Our lift has two identical shafts across the frame, each with a lever near either end. We need 400 a year.

Measure from the shaft's middle, the same both ways:
- lever hub: 114 to 134 mm, bore 25 mm, with a 1.2 mm chamfer at its inner edge
- loose spacer ring: 134 to 140 mm
- ball bearing 6205 (25 mm bore): 140 to 155 mm

The levers are keyed with square-ended 8 × 7 × 20 keys to DIN 6885, both at the same angle. The shaft is lowered between walls 156 mm out.

Each lever carries a roller on a 70 mm arm with up to 2.5 kN. Only the right lever is driven. Its links and roller bend the shaft with up to 215 N m at the hub's inner edge.

From 100 to 112 mm a hook arches over the shaft, 16 mm in radius and centred 1.5 mm above the axis.

Twist matters most, because the left lever is driven through the shaft and its roller sags. The torque is 2.5 kN × 70 mm = 175 N m. With a 30 mm middle the left roller drops about 0.4 mm; at 25 mm throughout it would drop 0.9 mm. The hook allows little more than 30 mm.

The shaft is turned from C45, 310 mm long. The ends step down to 25 mm journals, ground for the bearings, and the shoulders at 114 mm locate the levers.

The worst bending, 215 N m at the right hub's inner edge, gives about 170 MPa in the keyed section. The shoulder is close by, so it gets a ground 1 mm fillet, which the hub's 1.2 mm chamfer clears.

Each keyway is 8 mm wide, 4 mm deep and 28 mm long with round ends. It runs 4 mm into the thick part, so the square-ended key bears under the whole hub, and it stops 2 mm short of the bearing.

The model, in build123d:

```python
"""Cross shaft. It lies along Z, with its middle at z = 0, and both keyways face +X."""

from build123d import *

SHAFT_D = 30
JOURNAL_D = 25
JOURNAL_FILLET = 1
BEARING_W = 15
BEARING_Y = 140
LEVER_Y = 114
LEVER_T = 20
KEY_W = 8
KEY_H = 7
KEY_SUNK = 4


def level(part, z):
    """The edges that lie wholly at this height."""
    return [e for e in part.edges() if all(abs((e @ t).Z - z) < 1e-3 for t in (0, 0.3, 0.6, 1))]


SHAFT_END, JOURNAL_FIT = BEARING_Y + BEARING_W, 0.012  # k6
KEY_AT = LEVER_Y + LEVER_T / 2

with BuildPart() as shaft:
    Cylinder(SHAFT_D / 2, 2 * LEVER_Y)
    Cylinder((JOURNAL_D + JOURNAL_FIT) / 2, 2 * SHAFT_END)
    fillet([e for e in level(shaft, LEVER_Y) + level(shaft, -LEVER_Y) if e.radius < SHAFT_D / 2 - JOURNAL_FILLET], JOURNAL_FILLET)
    chamfer(level(shaft, SHAFT_END) + level(shaft, -SHAFT_END), 1)
    with BuildSketch(Plane.YZ.offset(JOURNAL_D / 2 - KEY_SUNK)):
        with Locations((0, KEY_AT), (0, -KEY_AT)):
            SlotCenterToCenter(LEVER_T, KEY_W, rotation=90)
    extrude(amount=KEY_H, mode=Mode.SUBTRACT)

result = shaft.part
```
